Five alarm lamps of a servo drive sit on a circuit board that stands at right angles to the front panel. Each needs a part that brings its light to the panel. Depth is from the panel's outer face, height from the board's face.

- Lamp: centred 15.1 mm deep, under 1.2 mm high, shining straight up from the board. Lamps stand 3 mm apart along the panel.
- Panel: 1.6 mm thick, with one shared window from 17.1 to 20.7 mm high and 15.8 mm long. It slides on over the parts from the front.
- Board: 1.6 mm thick, with a 1.5 mm hole for each part, 18 mm deep.
- A second board, 18 mm high, has its edge 20 mm deep.
- Each lamp must be told from its neighbour.
- 150,000 a year.

The light has to climb about 18 mm and then turn toward the panel. A solid bar of clear plastic does both: at a 45° face polycarbonate reflects the light that runs along the bar, since its critical angle is about 39°. No coating is needed.

So the part is an L, moulded flat in tinted PC. Its leg starts 1.2 mm above the board, over the lamp, and rises to the mirror face. The arm runs forward and ends 0.5 mm behind the panel's outer face, inside the window.

The section is 2.8 mm square. At 3 mm pitch that leaves 0.2 mm of air between neighbours, which keeps each lamp's light in its own bar, and 0.4 mm above and below in the window for the panel to slide over.

A foot behind the leg stands on the board, with a 1.35 mm peg in the hole. The peg is round and 0.15 mm loose, so by itself it neither grips nor keeps the arm from turning. A dot of light-cured adhesive on each peg holds the part, and a jig keeps the five arms square and apart until it has set. The leg's back is 3.5 mm clear of the second board.

The model, in build123d:

```python
"""Alarm guide. Takes the light of one alarm LED across the drive and to the front, by a mirror face."""

from build123d import *

PEG_PLAY = 0.15
BOARD_T = 1.6
ALARM_XS = (30.1, 32.9)
ALARM_T = 2.8
CONTROL_X = 11
CONTROL_TOP = CONTROL_X + BOARD_T
ALARM_YS = (13.7, 16.5, 19.5)
GUIDE_PEG_D = 1.5
LED_ROOM = 1.2


def outline(corners, plane=Plane.XY):
    """A sketch through corners (x, y) or (x, y, radius)."""
    area = sum(a[0] * b[1] - b[0] * a[1] for a, b in zip(corners, corners[1:] + corners[:1]))
    with BuildSketch(plane) as sketch:
        Polygon(*[corner[:2] for corner in (corners if area > 0 else corners[::-1])], align=None)
        for x, y, *radius in corners:
            if radius:
                fillet(sketch.vertices().sort_by_distance((x, y, 0))[0], radius[0])
    return sketch.sketch


def circles(centres, diameter, plane=Plane.XY):
    with BuildSketch(plane) as sketch:
        with Locations(*centres):
            Circle(diameter / 2)
    return sketch.sketch


def at_y(y):
    """A plane with x to the right and z up; it faces -y, along the panel."""
    return Plane.XZ.offset(-y)


def at_z(z):
    return Plane.XY.offset(z)


def rods(centres, diameter, zs, mode=Mode.ADD):
    extrude(circles(centres, diameter, at_z(zs[0])), zs[1] - zs[0], mode=mode)


(z0, z1), (x0, x1, x2) = [x - CONTROL_TOP for x in ALARM_XS], ALARM_YS
with BuildPart() as part:
    side = [(0.5, z0), (x0, z0), (x0, LED_ROOM), (x1, LED_ROOM), (x1, 0), (x2, 0), (x2, 2.5), (x1, 4), (x1, z0), (x0, z1), (0.5, z1)]
    extrude(outline(side, at_y(ALARM_T / 2)), ALARM_T)
    rods([((x1 + x2) / 2, 0)], GUIDE_PEG_D - PEG_PLAY, (-BOARD_T, 0))

result = part.part
```
